In front of a wearer's waist, a hard belt buckle is hidden under two padded flaps, and this is the filling of one flap; 120 a year cover both sides. The flap's outline is 102 mm long, 164 mm high at the middle of the waist and 116 mm at the side, with corner radii of 26 and 44 mm. It has a flat backing, and a cover of 1 mm cloth that stands 9 mm above it and is rounded along its whole edge to a 15 mm radius. The thigh's strap buckle may press on it when the wearer sits deeply.

The filling has to keep the cloth full without spoiling its rounded edge. Foam shaped to that edge would need a mould or hand trimming, so this is a plain flat piece, laser cut from 8 mm sheet, which is the height left under the cloth.

The outline is the flap's own, drawn in by 11 mm all round. That makes it 80 mm long, about 136 mm high toward the middle and 99 mm toward the side before the corners are rounded to 15 and 33 mm.

The inset is the choice that matters. The cloth starts to curve down 15 mm from its edge, so the foam reaches 4 mm into the curve. There the cloth squeezes it by about 0.6 mm and rounds its square edge. Foam out to the full outline would push the edge up into a ridge.

Top and bottom are alike, so the piece turned over fills the other flap.

The part in OpenSCAD (millimetres):

```openscad
// Closure foam.

$fn = 192;

CLOTH_T = 1;
CLOSURE_W = 102;
CLOSURE_H = [164, 116];
CLOSURE_R = [26, 44];
CLOSURE_T = 9;
CLOSURE_EDGE = 15;
FOAM_REACH = 4;

// One half; x runs from the middle of the waist toward the side.
module closure_plan(inset) {
    middle = CLOSURE_H[0];
    side = CLOSURE_H[1];
    near = CLOSURE_R[0];
    far = CLOSURE_R[1];
    slope = (middle - side) / 2 / CLOSURE_W;

    // height of the centre of a corner arc that touches the sloping edge
    function arc_y(x, r) = middle / 2 - slope * x - r * sqrt(1 + slope * slope);

    hull()
        for (s = [-1, 1]) {
            translate([near, s * arc_y(near, near)])
                circle(near - inset);
            translate([CLOSURE_W - far, s * arc_y(CLOSURE_W - far, far)])
                circle(far - inset);
        }
}

linear_extrude(CLOSURE_T - CLOTH_T)
    closure_plan(CLOSURE_EDGE - FOAM_REACH);
```
